This pin lets an AGV's axle cradle tilt 4° to either side on uneven floors. It turns with the cradle inside a fixed lug.

Measure outwards along the pin from the inner face of the inner cradle plate. The two cradle plates lie at 0 to 8 mm and 24.5 to 32.5 mm, both bored 25 mm. The lug's lined bush, also 25 mm, lies at 33.6 to 45.1 mm, and the lug's outer face is at 47.1 mm. A loose shim sits on the pin between the outer plate and the bush. These places are for a 1 mm shim; it is picked between 0.1 and 2 mm to suit the welded cradle, and the bush and lug shift with it. The 16.5 mm between the plates is free for whatever holds the pin endways. A motor passes 3 mm from the inner plate, so nothing may stand out there.

The bush presses with 7.9 kN at rated load and 13.9 kN at worst. Dust is normal. Allow for 400 pins a year, fitted from outside. At the front, a 16 mm cross rod of the cradle passes across the pin's way out, its near side at 59 mm. It is fitted after the pin.

The bush's load hangs over the outer plate. From the plate's middle to the bush's middle is about 11 mm, so 13.9 kN bends the 25 mm pin with 151 N m, or roughly 100 MPa. Wear matters more than strength, so I turn it from 42CrMo4, harden it by induction where the bush runs, and grind it.

The pin starts flush with the inner plate, clear of the motor, with a 1 mm chamfer to find its holes. A 5 mm head stops 0.5 mm short of the lug's outer face, so it does not rub with the 1 mm shim. With a 2 mm shim the pin as drawn misses this: the lug's face moves out to 48.1 mm, and the head's underside, at 47.6 mm, meets it before the pin is flush. PIN_HEAD_GAP must go from 0.5 to 1.5 mm. That leaves 0.5 mm with the thickest shim, and the head then ends at 53.6 mm, still clear of the cross rod. Under the head, a relief 2 mm wide gives the grinding wheel room to run out.

A 16 mm wide set collar between the plates holds the pin endways. Its M8 screw bears in a groove 9 mm wide and 23 mm in diameter. Any burr it raises stays below the ground surface, so the pin can still be drawn out, at the front once the cross rod is removed.

The model, in FreeCAD:

```python
"""Roll pin."""

import FreeCAD as App
import Part
from FreeCAD import Vector

EDGE = 0.5  # chamfer on the head's rim
FIT = 0.04  # comes off the shaft in a sliding or running fit
FORK_SHIM, FORK_PLAY = 1, 0.1  # at each thrust face of the welded cradle: a shim, picked between 0.1 and 2, and the play that it leaves
THICK = 12  # of the lug
PIN_D = 25  # bore of the plates and the bush
PIN_HEAD_D, PIN_HEAD_T = 47, 5
PIN_RELIEF, PIN_HEAD_GAP = 2, 0.5
PIN_GROOVE_D, PIN_GROOVE_W = 23, 9  # for the tip of the collar's screw
BUSH_WALL = 1.5
CROSS_T = 8
CROSS_IN, CROSS_OUT = 69, 93.5  # inner faces of the two cradle plates, from the module's middle; the pin itself starts at z = 0 on the first
LUG_Y = CROSS_OUT + CROSS_T + FORK_SHIM + FORK_PLAY + BUSH_WALL  # inner face
COLLAR_Y = (CROSS_IN + CROSS_T + CROSS_OUT) / 2


def chamfered(corners):
    """The (diameter, z) points of a turned outline; a third number breaks that corner by so much."""
    points = []
    for k, (d, z, *edge) in enumerate(corners):
        if not edge:
            points.append((d, z))
            continue
        for other in (corners[k - 1], corners[(k + 1) % len(corners)]):
            way = Vector((other[0] - d) / 2, other[1] - z, 0)
            way.normalize()
            points.append((d + 2 * way.x * edge[0], z + way.y * edge[0]))
    return points


def half_section(corners):
    """The face that is revolved about z."""
    points = [Vector(d / 2, 0, z) for d, z in chamfered(corners)]
    return Part.Face(Part.makePolygon(points + points[:1]))


ROLL_PIN_L = LUG_Y + THICK + PIN_HEAD_GAP - CROSS_IN
PIN_GROOVE = [COLLAR_Y - CROSS_IN + side * PIN_GROOVE_W / 2 for side in (-1, 1)]
ROLL_PIN = [(0, 0), (PIN_D - FIT, 0, 1), (PIN_D - FIT, PIN_GROOVE[0]), (PIN_GROOVE_D, PIN_GROOVE[0]), (PIN_GROOVE_D, PIN_GROOVE[1]), (PIN_D - FIT, PIN_GROOVE[1]),
            (PIN_D - FIT, ROLL_PIN_L - PIN_RELIEF), (PIN_D - 1, ROLL_PIN_L - PIN_RELIEF), (PIN_D - 1, ROLL_PIN_L),
            (PIN_HEAD_D, ROLL_PIN_L), (PIN_HEAD_D, ROLL_PIN_L + PIN_HEAD_T, EDGE), (0, ROLL_PIN_L + PIN_HEAD_T)]

pin = half_section(ROLL_PIN).revolve(Vector(0, 0, 0), Vector(0, 0, 1), 360)

result = pin
Part.show(result)
```
